A grapple's cylinder needs its pressure tube, working at 260 bar and relieved at 320, with up to 100 kN pulling along it when the piston rests on the gland. Along the cylinder from its hanging pin, the base's shoulder is at 61 mm, with a 62.8 mm pilot 7 mm long; the gland seals in a 63 mm H8 bore between 307 and 313 mm, screws in by M66 × 1.5, and its flange seats at 345 mm; a boss with a 10 mm spigot feeds the rod's side at 296 mm. A pipe runs alongside, its near edge 43.5 mm from the axis, and 600 tubes are needed a year.

Honed tube comes with its bore finished, so only the ends need turning. I take 75 mm outside, a 6 mm wall. At 320 bar the bore sees 32 × (37.5² + 31.5²) / (37.5² − 31.5²) = 185 MPa, about half of S355's yield, and the outside stays 6 mm from the pipe.

The thinnest place is the relief behind the thread, 66.4 mm across. It lies beyond the gland's seal, so it carries no pressure, only the pull: 100 kN over 955 mm² is 105 MPa.

The thread takes the last 21 mm. Behind the relief a cone leads down to the bore, so the piston's and gland's seals enter it without being cut. The piston's seal then crosses the feed hole, whose edge in the bore could cut it if left sharp. So I round that edge to 1 mm, and it is smoothed before the piston goes in. The other end has a 4 mm outside bevel for the weld to the base.

A 10.1 mm hole at 296 mm takes the feed boss's spigot, which holds it in place for welding.

The model, in CadQuery:

```python
"""Barrel."""

import math

import cadquery as cq

LEAD = 1  # chamfer on the outside edge at the gland's end
BORE = 63
BARREL_D = 75
BARREL_FROM = 61
BARREL_TO = 345
WELD_PREP = 4
GLAND_THREAD = 66
THREAD_FROM = 324
RELIEF_W = 4
PIPE_AT, ROD_FEED_Z = -148, 296
PIPE_HOLE = 10.1
PIPE_HOLE_ROUND = 1  # on the hole's edge in the bore, which the piston's seal crosses; smooth it before assembly


def radii(points):
    """The half section of a round piece, from its (diameter, z) corners."""
    return [(d / 2, z) for d, z in points]


def radial(angle, r, z):
    """The point on a round piece at that angle, radius and height."""
    a = math.radians(angle)
    return (r * math.cos(a), r * math.sin(a), z)


BARREL_OUT = [(BARREL_D - 2 * WELD_PREP, BARREL_FROM), (BARREL_D, BARREL_FROM + WELD_PREP), (BARREL_D, BARREL_TO - LEAD), (BARREL_D - 2 * LEAD, BARREL_TO)]
BARREL_MOUTH = [(GLAND_THREAD + 1, BARREL_TO), (GLAND_THREAD, BARREL_TO - 0.5), (GLAND_THREAD, THREAD_FROM), (GLAND_THREAD + 0.4, THREAD_FROM),
                (GLAND_THREAD + 0.4, THREAD_FROM - RELIEF_W), (BORE + 1.4, THREAD_FROM - RELIEF_W), (BORE, THREAD_FROM - RELIEF_W - 2.5)]

pipe_hole = (
    cq.Workplane(cq.Plane(origin=(0, 0, ROD_FEED_Z), xDir=(0, 0, 1), normal=radial(PIPE_AT, 1, 0)))
    .circle(PIPE_HOLE / 2)
    .extrude(BARREL_D)
)

barrel = (
    cq.Workplane("XZ")
    .polyline(radii(BARREL_OUT + BARREL_MOUTH + [(BORE, BARREL_FROM)]))
    .close()
    .revolve(360, (0, 0), (0, 1))
    .cut(pipe_hole)
    # the hole's edge in the bore
    .edges(cq.selectors.NearestToPointSelector(radial(PIPE_AT, BORE / 2, ROD_FEED_Z)))
    .fillet(PIPE_HOLE_ROUND)
)

result = barrel
```
